The neutral terminal of an outdoor transformer leaves its porcelain bushing through a rubber seal. We need a cap that squeezes this seal and keeps rain and sun off it.

Heights are from the top face of the porcelain head, which is 24 mm across with a 14 mm bore. Below -12 mm the porcelain widens beyond 27 mm, so stay above that.
- Rod: 12 mm, on the axis. Its M12 thread starts at +9 mm and runs upward.
- Seal: a rubber ring, 12 mm inside, 22 mm outside and 8 mm high when free. It should end at 6 mm, pressed on both the head and the rod.
- On top of the cap come a washer 20 mm across and an M12 nut, which supply the force.

The rod and nut are live, and the cover below is earthed metal. Air is -25 to +40 °C; the rod can reach the oil's 100 °C. One per transformer, 600 a year.

A metal cap would touch the live washer and carry live metal 18 mm further down toward the cover. Porcelain avoids that and stands weather and heat. The cap is a simple cup, so it is pressed, glazed and fired.

Inside, a cone narrows from 27 to 22 mm over 4.5 mm. As the nut draws the cap down, the cone pushes the rubber onto the head and in against the rod. With the seal at 6 mm, the cone's wide end is 1.5 mm above the head's top, and the cone narrows to the head's 24 mm only 2.7 mm higher. The cap would have to sink another 4.2 mm to touch the head, so the nut's force goes through rubber and never from porcelain to porcelain.

The skirt reaches 5 mm below the head's top, with 1.5 mm of air round it, and shades the seal. Its wall is 4.5 mm, for an outside of 36 mm.

The cap's top is at +13 mm, 4 mm above the start of the thread, so the nut cannot run out of thread before the seal is squeezed. That leaves a 7 mm roof under the washer. The rod's hole is 14 mm.

The model, in FreeCAD:

```python
"""Neutral cap. Heights are from the top of the transformer's cover; the top face of the porcelain head, the brief's zero, is at z = 58."""

import math

import FreeCAD as App
import Part
from FreeCAD import Vector

ROD_SET = 6
ROD_SEAL_D, SEAL_FLARE, CAP_GAP = {12: 22, 16: 28}, 2.5, 1.5
NEUTRAL = {"stem": 12, "hole": 28, "spigot": 26, "foot": 48, "waist": 29, "head": 24, "cap": 36, "cap_top": 71, "rod_top": 125, "collar": 24}
LV_CAP_Z = 53
LV_HEAD_Z = 58


def outline(*corners):
    """A closed outline through (u, v), or (u, v, radius) where the corner is rounded."""
    points = [Vector(corner[0], 0, corner[1]) for corner in corners]
    ends, arcs = [], []
    for i, corner in enumerate(corners):
        point = points[i]
        if len(corner) == 3:
            radius = corner[2]
            back = (points[i - 1] - point).normalize()
            ahead = (points[(i + 1) % len(points)] - point).normalize()
            half = back.getAngle(ahead) / 2
            reach = radius / math.tan(half)
            start, end = point + back * reach, point + ahead * reach
            middle = point + (back + ahead).normalize() * (radius / math.sin(half) - radius)
            ends.append((start, end))
            arcs.append(Part.Arc(start, middle, end).toShape())
        else:
            ends.append((point, point))
            arcs.append(None)

    edges = []
    for i, arc in enumerate(arcs):
        if arc:
            edges.append(arc)
        edges.append(Part.LineSegment(ends[i][1], ends[(i + 1) % len(ends)][0]).toShape())
    return Part.Face(Part.Wire(edges))


d = NEUTRAL["cap"]
z0 = LV_CAP_Z
z1 = NEUTRAL["cap_top"]
rounding = 3
head_d = NEUTRAL["head"]
head_z = LV_HEAD_Z
stem = NEUTRAL["stem"]

skirt, mouth, hole, seal = head_d / 2 + CAP_GAP, head_z + CAP_GAP, stem / 2 + 1, ROD_SEAL_D[stem] / 2
profile = outline((skirt, z0, 1), (d / 2, z0, 2), (d / 2, z1, rounding), (hole, z1), (hole, mouth), (skirt, mouth))
cap = profile.revolve(Vector(0, 0, 0), Vector(0, 0, 1), 360)
cap = cap.cut(Part.makeCone(seal + SEAL_FLARE, seal, ROD_SET - CAP_GAP, Vector(0, 0, mouth)))

result = cap.removeSplitter()
Part.show(result)
```
